Over a sweeping robot's debris bin lies a deck that ties two side plates, 494 mm apart inside, with three M5 screws and an M5 stud a side, 10 to 15 mm above its underside, which is at z = 201 mm, measured from the floor under the drive axle's middle (y rearward). From below it takes a suction fan at (−90, −38), with a 56 mm inlet and four M4 screws on an 84 mm circle, and the foam seal of two filters, 210 × 140 mm, at (±116, 140); on top sit an air housing with twelve M3 screws and two handle feet, each on an M6 stud at (±180, 236) and two M6 side screws at y = 227 and 245. Two M6 × 0.5 sensors, which feel whether the filters are in, screw into the deck from above at (±116, 227). A spring pulls with 24 N at (−205, −110, 186), a motor below x = 128 to 204, y = −89 must be reached from above, and 400 are made a year.

The deck is a shallow tray of 3 mm S235: laser cut, four bends, powder coated. Two side flanges and a rear one, 25 mm high overall, stiffen the floor and bring the side screws where the plates want them.

At 3 mm the sheet holds M3 threads, so the air housing's twelve screws need no nuts. M5 is too coarse for it, so the flanges have 6.4 mm holes for clinch nuts. The hole for each side's M5 stud, 10 mm above the underside, ends only 0.8 mm from the bend, which would pull it out of round if it were laser cut to size. So it is laser cut as a 3 mm pilot and drilled to 6.4 mm after bending, which adds two drilled holes a deck.

Each filter gets an opening of 196 × 124 mm. That leaves a ledge for the foam round the filter's edge.

The spring hooks into a 16 mm wide tab, bent down from the front edge, which saves a bracket. A three-cornered opening at the front gives reach to the motor and saves about 0.27 kg.

CAD program (CadQuery, mm):

```python
"""Upper deck."""

import cadquery as cq

SIDES = (1, -1)
REAR_WELL = (232, 236, 238)
TOP_SCREW = (288.75, 87, 211)  # its hole lies close to the bend: laser cut a 3 mm pilot, and drill to size after bending
FILTER_X = 116
FILTER_Y = 140
FILTER_W = 210
FILTER_L = 140


def both(points):
    return [(s * p[0], *p[1:]) for p in points for s in SIDES]


THICK = 3
THICK_R = 3
CLEAR = {3: 3.4, 4: 4.5, 5: 5.5, 6: 6.6, 8: 9}
CLINCH = {3: 4.2, 4: 5.4, 5: 6.4, 6: 8.7}  # holes for clinch nuts: sheet alone holds a thread only where it is as thick as the screw


def block(corner, size):
    """A box centred on x, with its low y and z sides at the corner."""
    return cq.Workplane("XY", origin=corner).box(*size, centered=(True, False, False))


def bent(outer, inner, edges):
    """A bent sheet: what is left of the outer block around the inner one."""
    return outer.edges(edges).fillet(THICK_R + THICK).cut(inner.edges(edges).fillet(THICK_R))


def across_walls(points, diameter):
    """Cutters for holes through both side walls."""
    return cq.Workplane("YZ").pushPoints(points).circle(diameter / 2).extrude(PLATE_X + 1, both=True)


def through_floor(points, diameter):
    """Cutters for holes through the floor."""
    return cq.Workplane("XY", origin=(0, 0, floor)).pushPoints(points).circle(diameter / 2).extrude(2, both=True)


PLATE_X = 247
TRAY_Z = 201
TRAY_TOP = 226
TRAY_YS = (-104, 262)
TRAY_SCREWS, FOOT_SCREWS = [(y, 216) for y in (-85, 20, 160)], [(REAR_WELL[1] + 9 * k, 216) for k in SIDES]
ARM_X = 204
LIFT_X = -ARM_X - THICK / 2
LIFT_TAB = (TRAY_YS[0] - THICK_R - THICK, 186)
LIFT_HOLE = 4
FAN_X = -90
FAN_Y = -38
FAN_PCD = 84
FAN_INLET = 56
DUCT_SCREWS = [(-162, -75), (-55, -95), (53, -44), (150, 16), (229, 100), (229, 175), (110, 213), (0, 213), (-110, 213), (-229, 175), (-229, 100), (-200, 6)]
TAB_Y = 227
FILTER_SENSORS = both([(FILTER_X, TAB_Y)])
STUD_X = 180
STUDS = both([(STUD_X, REAR_WELL[1])])

floor, (front, rear), gap = TRAY_Z + THICK / 2, TRAY_YS, THICK + THICK_R + 1.5
length, height = rear - front - gap, TRAY_TOP - TRAY_Z
across = bent(
    block((0, front, TRAY_Z), (2 * PLATE_X, length, height)),
    block((0, front, TRAY_Z + THICK), (2 * (PLATE_X - THICK), length, height - THICK)),
    "|Y and <Z",
)
back = bent(
    block((0, rear - 30, TRAY_Z), (2 * (PLATE_X - gap), 30, height)),
    block((0, rear - 30, TRAY_Z + THICK), (2 * (PLATE_X - gap), 30 - THICK, height - THICK)),
    "|X and <Z and >Y",
)
tab_front, tab_foot = LIFT_TAB[0] - THICK / 2, LIFT_TAB[1] - 6
tab_length, tab_height = front + 10 - tab_front, TRAY_Z + THICK - tab_foot
tab = bent(
    block((LIFT_X, tab_front, tab_foot), (16, tab_length, tab_height)),
    block((LIFT_X, tab_front + THICK, tab_foot), (16, tab_length - THICK, tab_height - THICK)),
    "|X and >Z and <Y",
)

filter_windows = (
    cq.Workplane("XY", origin=(0, 0, TRAY_Z))
    .pushPoints(both([(FILTER_X - 2, FILTER_Y - 2)]))
    .rect(FILTER_W - 14, FILTER_L - 16)
    .extrude(THICK)
    .edges("|Z")
    .fillet(10)
)
# saves weight, and gives reach to the belt motor
motor_window = (
    cq.Workplane("XY", origin=(0, 0, TRAY_Z))
    .polyline([(30, -88), (226, -88), (226, 32)])
    .close()
    .extrude(THICK)
    .edges("|Z")
    .fillet(10)
)
fan_screws = (
    cq.Workplane("XY", origin=(FAN_X, FAN_Y, floor))
    .polarArray(FAN_PCD / 2, 45, 360, 4)
    .circle(CLEAR[4] / 2)
    .extrude(2, both=True)
)
lift_hole = cq.Workplane("XZ", origin=(LIFT_X, *LIFT_TAB)).circle(LIFT_HOLE / 2).extrude(2, both=True)

deck = (
    across.union(back)
    .union(tab)
    .cut(filter_windows)
    .cut(motor_window)
    .cut(across_walls(TRAY_SCREWS + [TOP_SCREW[1:]], CLINCH[5]))
    .cut(across_walls(FOOT_SCREWS, CLEAR[6]))
    .cut(through_floor(DUCT_SCREWS, 3))
    .cut(fan_screws)
    .cut(through_floor([(FAN_X, FAN_Y)], FAN_INLET))
    .cut(through_floor(FILTER_SENSORS + STUDS, 6))
    .cut(lift_hole)
)

result = deck
```
